- Purpose: stop a row of 2 mm balls from falling out when a carriage leaves its rail.
- Datum: rail's centre plane and the carriage's middle; everything lies at ball-centre height.
- Balls: centres 4.9 mm out. The body's raceway covers their outer half; its edges are 4.9 mm out, about 1.02 mm above and below ball centre.
- Rail: a slot 0.8 mm high, its floor 3.4 mm out. No contact with rail or running balls.
- End caps: grooves 0.5 mm high round a block that spans 3.85 to 8.9 mm out and ends 12.55 mm from the middle, where its corners are rounded to a radius of 0.6 mm. Beyond the block, a pocket runs back to 11.5 mm from the middle. A cover closes the groove at 13.25 mm.
- Load: none in running; balls are pressed past its middle in assembly.
- Oil, 60 °C. 200,000 a year.

Only 0.5 mm lies between the balls and the slot's floor. A 0.3 mm wire centred 3.65 mm out leaves 0.1 mm on either side. To the raceway's edge it leaves 1.46 mm, so a 2 mm ball cannot drop through, yet the wire can spring aside when balls are pressed in. That calls for spring steel, and stainless 301 resists rust.

The wire is a staple, bent in one plane so that it lies in the caps' grooves. Each end crosses the block and hooks back by 1.2 mm. It has 0.2 mm of play along the rail each way and 0.05 mm across, which takes up bending errors and leaves the wire straight and unstressed. The bends have an inside radius of 0.45 mm, 1.5 wire diameters.

The part in FreeCAD (millimetres):

```python
"""Retaining wire."""

import FreeCAD as App
import Part
from FreeCAD import Vector

BODY_L = 18.9
CAP_END = 3.8
WIRE_D = 0.3
WIRE_R = 0.6
WIRE_X = 3.65
TANG_X = 9.1
TANG_L = 1.2
WIRE_END_PLAY = 0.2
WIRE_END = CAP_END - WIRE_END_PLAY - WIRE_D / 2


def wire_path():
    y = BODY_L / 2 + WIRE_END
    points = [Vector(TANG_X, TANG_L - y, 0), Vector(TANG_X, -y, 0), Vector(WIRE_X, -y, 0),
              Vector(WIRE_X, y, 0), Vector(TANG_X, y, 0), Vector(TANG_X, y - TANG_L, 0)]
    edges = []
    start = points[0]
    for before, corner, after in zip(points, points[1:], points[2:]):
        # right-angled corner, rounded with WIRE_R
        a = corner + (before - corner).normalize() * WIRE_R
        b = corner + (after - corner).normalize() * WIRE_R
        centre = a + b - corner
        middle = centre + (corner - centre).normalize() * WIRE_R
        edges.append(Part.LineSegment(start, a).toShape())
        edges.append(Part.Arc(a, middle, b).toShape())
        start = b
    edges.append(Part.LineSegment(start, points[-1]).toShape())
    return Part.Wire(edges)


path = wire_path()
y_start = TANG_L - BODY_L / 2 - WIRE_END
profile = Part.Wire(Part.Circle(Vector(TANG_X, y_start, 0), Vector(0, -1, 0), WIRE_D / 2).toShape())
wire = path.makePipeShell([profile], True, False)

result = wire
Part.show(result)
```
